This ring screws onto a solvent bottle and presses a separate sealing plug onto its rim, turning freely while the plug stands still; when unscrewed it must lift the plug off. The neck is 38-430: 37.49 mm outside, 35.10 mm at the thread root, pitch 4.23 mm, with 22 mm free below the rim. Measured up from the rim, the plug has a flange 34.6 mm across with its top at 6 mm, a 28 mm body above that, and a rounded bead 29 mm across from 9.4 to 11 mm. A wet, gloved hand closes it with 2 N m, giving about 290 N on the flange, and solvent may drip on the outside; 10,000 are needed a year.

The ring stays outside the seal, so moulded polypropylene resists enough and is light. The bore stands at the thread's 38 mm root, and an unscrewing mould core forms the crests.

A shoulder 3 mm thick carries the 290 N. It bears on the flange from 29.2 to 34.6 mm across, about 270 mm², so the pressure is only 1.1 MPa. Its 28.4 mm opening runs on the plug's body with 0.2 mm a side and catches the bead by 0.3 mm. A ramp 2.5 mm high, starting at 29.2 mm, leads the bead through when the ring is pressed on.

At 46.8 mm across, 2 N m takes 2000 / 23.4 = 85 N at the rim, so a wet glove needs grip. Twenty flutes 2 mm deep give it. They start above a plain foot band and run out at the top, so they leave the mould along the draw. Behind them 2.2 to 2.4 mm of wall remains outside the thread root.

The model, in CadQuery:

```python
"""Screw ring; heights from its foot, with the closed bottle's rim at z = 20.5."""

from math import radians, tan
import cadquery as cq

DRAFT = 0.6
SLOPE = tan(radians(DRAFT))
INSIDE_R = 0.6  # inside corners of mouldings
RING_D, RING_H, RING_CHAMFER = 46.8, 29.5, 0.8
BAND_H = 4.5
FLUTES, FLUTE_R, FLUTE_DEPTH = 20, 4, 2
NECK_THREAD_D = 38
THREAD_LEAD_IN = 1
SHOULDER_T = 3
SHOULDER_Z = RING_H - SHOULDER_T
OPENING_D, OPENING_EDGE = 28.4, 0.2
OPENING_RAMP, OPENING_RAMP_H = 0.4, 2.5  # leads the plug's bead through

foot_r, top_r = RING_D / 2, RING_D / 2 - RING_H * SLOPE
thread_r, opening_r = NECK_THREAD_D / 2, OPENING_D / 2

ring = (
    cq.Workplane("XZ")
    .moveTo(thread_r + THREAD_LEAD_IN, 0)
    .lineTo(foot_r, 0)
    .lineTo(top_r, RING_H - RING_CHAMFER)
    .lineTo(top_r - RING_CHAMFER, RING_H)
    .lineTo(opening_r + OPENING_EDGE, RING_H)
    .lineTo(opening_r, RING_H - OPENING_EDGE)
    .lineTo(opening_r, SHOULDER_Z + OPENING_RAMP_H)
    .lineTo(opening_r + OPENING_RAMP, SHOULDER_Z)
    .lineTo(thread_r - INSIDE_R, SHOULDER_Z)
    .tangentArcPoint((INSIDE_R, -INSIDE_R))
    .lineTo(thread_r, THREAD_LEAD_IN)
    .close()
    .revolve(360, (0, 0, 0), (0, 1, 0))
)

flute = cq.Solid.makeCone(FLUTE_R, FLUTE_R + RING_H * SLOPE, RING_H)
flutes = (
    cq.Workplane("XY", origin=(0, 0, BAND_H))
    .polarArray(foot_r - FLUTE_DEPTH + FLUTE_R, 180 / FLUTES, 360, FLUTES)
    .eachpoint(lambda loc: flute.moved(loc))
)

result = ring.cut(flutes)
```
